Design the clip that hangs a 450 g switch on a horizontal EN 60715 rail, 35 x 7.5 x 1 mm, without tools. Datum: the flat back plate of the case, and the rail's middle height when seated.

Four countersunk M3 screws, heads 5.5 mm, hold the clip to nuts at 12 mm above and below the datum and 9.5 mm to either side. Other screw heads begin 26.7 mm above and below, so stay between them. The case is 38.5 mm wide.

A spring sits over the rail's upper edge and lifts the case with 17 N. It is 3.8 mm deep, with two loops 4.3 mm across, centred 21.85 mm up and 11.5 mm to either side, each kept by a 2 mm pin. To free the rail, the case is pushed down about 1.7 mm and swung out.

Worst load: 100 N down, with 322 N pulling the clip off the rail's upper edge. Behind the rail's flange there is 6.5 mm to the cabinet wall. Yearly need: 4,000.

Both hooks, the back and the spring's pocket share one profile, so the clip is a 28 mm length of extruded 6063-T6, milled, drilled, tumbled and powder coated.

The pocket is 4.2 mm deep for the 3.8 mm spring and lets the flange tilt as the case swings in. Its mouth would leave a weak tongue in the die, so a bridge closes it during extrusion and is milled away afterwards.

Each hook laps the rail by 1.5 mm, and the push clears the lower one. The slot is 1.4 mm for a 1 mm flange and two coats. The lower hook has a lead-in ramp and a 25° wedge: as the spring lifts the case, the wedge presses the flange against the back, so it does not rattle.

Under the worst load the flange bears near its edge, about 5.4 mm from the middle of the 2 mm top web. With the push added, that web sees roughly 115 MPa, below the alloy's 170. The hooks reach 3.6 mm behind the flange, clear of the wall.

CAD program (CadQuery, mm):

```python
"""Rail clip. y points down from the rail's middle height, and -x from the case's back plate toward the cabinet wall."""

from math import radians, sin, tan
import cadquery as cq

DIE_R = 0.4
M3_CLEAR = 3.4
CSK_D = 5.5
RAIL, RAIL_T, POWDER_T = 35, 1, 0.07
CLIP_W, CLIP_OUT, CLIP_WALL, CLIP_NOTCH = 28, 9.3, 1.5, 1.3
CLIP_TOP = -26
CLIP_END = 20
HOOK_OUT = 8.8
CLIP_BACK, CLIP_WEB, SLOT, POCKET, HOOK_LAP, HOOK_RAMP = 4.7, 2, RAIL_T + 0.4, 4.2, 1.5, 1.5
HOOK_Y, BRIDGE = RAIL / 2 - HOOK_LAP, 2.5  # the bridge shuts the pocket for the die, and is milled away
WEDGE_ANGLE, WEDGE_SPARE = 25, 0.8  # the lower slot narrows on past the seated flange
CLIP_SCREWS = [(y, z) for y in (-12, 12) for z in (-9.5, 9.5)]  # y from the rail's middle, z from the middle of the clip's length
WIRE_T = 0.6
ARCH_R = 40
ARCH_ANGLE = 16
EYE_R = 1.85
EYE_Y, EYE_Z = CLIP_TOP + CLIP_WEB + WIRE_T / 2 + EYE_R, (ARCH_R + EYE_R) * sin(radians(ARCH_ANGLE))
PIN_D = 2


def clip_section():
    """The clip's back lies on x = 0. The upper hook is extruded shut round the spring's pocket, in which the flange can tilt.
    The lower one has a lead-in ramp, and a wedge that presses the flange on the back as the spring draws it up."""
    upper, lower, lip, notch = -HOOK_Y, HOOK_Y, -CLIP_BACK - SLOT, CLIP_NOTCH - CLIP_OUT
    seat, slope, root = -CLIP_BACK - RAIL_T - 2 * POWDER_T, tan(radians(WEDGE_ANGLE)), RAIL / 2 + WEDGE_SPARE
    outline = [(0, CLIP_TOP), (0, CLIP_END), (-HOOK_OUT, CLIP_END), (-HOOK_OUT, lower + HOOK_RAMP), (HOOK_RAMP - HOOK_OUT, lower),
               (seat - HOOK_LAP * slope, lower), (seat + WEDGE_SPARE * slope, root), (-CLIP_BACK, root),
               (-CLIP_BACK, upper + BRIDGE), (-CLIP_OUT, upper + BRIDGE), (-CLIP_OUT, upper - CLIP_WALL),
               (notch, upper - CLIP_WALL), (notch, CLIP_TOP + CLIP_WALL), (-CLIP_OUT, CLIP_TOP + CLIP_WALL),
               (-CLIP_OUT, CLIP_TOP)]
    pocket = [(lip, CLIP_TOP + CLIP_WEB), (lip + POCKET, CLIP_TOP + CLIP_WEB), (lip + POCKET, upper), (-CLIP_BACK, upper),
              (-CLIP_BACK, upper + BRIDGE - CLIP_WALL), (lip, upper + BRIDGE - CLIP_WALL)]
    return cq.Workplane("XY", origin=(0, 0, -CLIP_W / 2)).polyline(outline).close().polyline(pocket).close()


bridge = (
    cq.Workplane("XY", origin=(-CLIP_BACK - CLIP_OUT, -HOOK_Y, 0))
    .box(CLIP_OUT, 2 * BRIDGE, CLIP_W, centered=(False, False, True))
)

clip = (
    clip_section()
    .extrude(CLIP_W)
    .edges("|Z")
    .fillet(DIE_R)
    .cut(bridge)
    .copyWorkplane(cq.Workplane("ZY", origin=(-CLIP_BACK, 0, 0)))
    .pushPoints([(z, y) for y, z in CLIP_SCREWS])
    .cskHole(M3_CLEAR, CSK_D, 90)
    .copyWorkplane(cq.Workplane("YZ"))
    .pushPoints([(EYE_Y, z) for z in (-EYE_Z, EYE_Z)])
    .hole(PIN_D)
)

result = clip
```
